This flat bar carries motion from the drive to the farther of two switches. Origin: spindle axis, at position 0, switch open.

A 5 mm crank pin at -12, 12 circles at radius 17. Clockwise, the bar rests for 45°, then moves 12 to the right; returning, it again rests for the first 45°. Anticlockwise it stays put. Allow 1.7 of overrun at both ends. The spindle's hub is 13 across.

The switch's two pegs have outer faces at x -268.5 and -202.5, with a 14 wide buffer between. The nearer switch's pegs span x -160.5 to -94.5 and move 12 right on their own, round a fixed buffer, also 14 wide.

Guide pins of 4 stand at 4, ±30.15. The slot is 2.2 high, with rails beneath. Room: 23.5 wide left of x -68; solenoids from x -21.5 leftward beyond y ±20; a fixed hub at x 24.5.

A welded contact can put 247 N on the bar. 3,000 a year.

The bar must give the pin free play, then drive a switch over 200 away, in a slot 2.2 high. It is one flat piece 2 thick and 286 long, laser cut from hardened spring steel strip so that the pin cannot dent it.

The pin's window has a straight flank at x 2.65. The pin meets it just past dead centre and pushes the bar about 12. To the left the window follows the pin's circle, so turning the other way holds this switch open. A second arc lets the pin overrun.

The far window is 66.3 long round pegs spanning 66, leaving 0.3 of play. A middle window, 116 long, clears the nearer switch in every position. Both are 15 wide, with strips of 4 at each side. Opening pushes on the bar: as one strut 188 long, two such strips buckle at π² x 206,000 x 5.33 / 188² = 307 N, and the rails limit bowing.

The head is 56 wide, with 0.15 to each guide pin, and ends 0.2 before the fixed hub at full overrun.

CAD program (FreeCAD, mm):

```python
"""Long link."""

import math
import FreeCAD as App
import Part
from FreeCAD import Vector

WALL = 2
LEFT = -166
SPLIT = 50
SPINDLE_X = 117.5
PITCH = 26
BODY_W = (SPLIT - LEFT) / 2
POWER_X = (LEFT + SPLIT) / 2
BODY_X = (POWER_X - BODY_W / 2, POWER_X + BODY_W / 2)  # switch I, switch II
BRIDGE_X = -6
TRAVEL, PEG_PLAY = 12, 0.3
OVERRUN = 1.7  # room for carrier and link past open and past shut, while the buffer gives
PEG_X = PITCH
PEG_L = 14
LINK_T = 2
LINK_W = 23
LINK_HALF = 28
LINK_PLAY = 0.15
LINK_HEAD, LINK_SHOULDER, LINK_NECK, LINK_BAR, LINK_WINDOW_W = (-19.5, 10.6), 17, -32, 7, 15
HUB_D = 13
CAM_PIN = 5


def rect(x0, x1, y0, y1, r=0):
    """A rectangular block between its edges, as thick as the link; r rounds its corners."""
    block = Part.makeBox(abs(x1 - x0), abs(y1 - y0), LINK_T, Vector(min(x0, x1), min(y0, y1), 0))
    if r:
        block = block.makeFillet(r, [e for e in block.Edges if e.BoundBox.ZLength > LINK_T / 2])
    return block


def slot(x0, x1, r):
    """A slot along x between the centres of its round ends."""
    wire = Part.Wire([
        Part.LineSegment(Vector(x0, -r, 0), Vector(x1, -r, 0)).toShape(),
        Part.Arc(Vector(x1, -r, 0), Vector(x1 + r, 0, 0), Vector(x1, r, 0)).toShape(),
        Part.LineSegment(Vector(x1, r, 0), Vector(x0, r, 0)).toShape(),
        Part.Arc(Vector(x0, r, 0), Vector(x0 - r, 0, 0), Vector(x0, -r, 0)).toShape(),
    ])
    return Part.Face(wire).extrude(Vector(0, 0, LINK_T))


def outline(corners):
    """A polygonal plate; each corner (x, y, r) is rounded."""
    points = [Vector(x, y, 0) for x, y, r in corners]
    plate = Part.Face(Part.makePolygon(points + points[:1])).extrude(Vector(0, 0, LINK_T))
    for x, y, r in corners:
        middle = Vector(x, y, LINK_T / 2)
        plate = plate.makeFillet(r, [e for e in plate.Edges if e.CenterOfMass.distanceToPoint(middle) < 0.01])
    return plate


switch = 0

side = (1, -1)[switch]
span, carrier = PEG_X + (PEG_L + PEG_PLAY) / 2, BODY_X[switch] + BRIDGE_X - SPINDLE_X
last = BODY_X[-1] + BRIDGE_X - SPINDLE_X + span + (TRAVEL + 2 * OVERRUN) * (switch == 0)
windows = [(carrier - span, carrier + span), (last + LINK_BAR, LINK_NECK)]  # round its carrier's pegs; to save mass
if switch == 0:
    windows.append((carrier + span + LINK_BAR, last))  # passes the other carrier's pegs and buffer
flank = CAM_PIN / 2 + LINK_PLAY
reach = math.hypot(TRAVEL, TRAVEL) + flank
edge = [
    (LINK_HEAD[1], LINK_HALF, 3),
    (LINK_HEAD[0], LINK_HALF, 3),
    (LINK_HEAD[0], LINK_SHOULDER, 3),
    (LINK_NECK, LINK_W / 2, 5),
    (carrier - span - LINK_BAR, LINK_W / 2, 3),
]

window = Part.makeCylinder(reach, LINK_T).cut(rect(flank, 30, -30, 30))
sweep = Part.makeCylinder(reach, LINK_T, Vector(-TRAVEL - 2 * LINK_PLAY, 0, 0))
window = window.multiFuse([
    sweep.common(rect(0, reach, 0, side * reach)),
    rect(-TRAVEL - flank, flank, 0, side * (reach + 1), 1),
    slot(-TRAVEL, 0, HUB_D / 2 + OVERRUN),
]).removeSplitter()

link = outline(edge + [(x, -y, r) for x, y, r in edge[::-1]])
link = link.cut(window)
for x0, x1 in windows:
    link = link.cut(rect(x0, x1, -LINK_WINDOW_W / 2, LINK_WINDOW_W / 2, WALL))

result = link.removeSplitter()
Part.show(result)
```
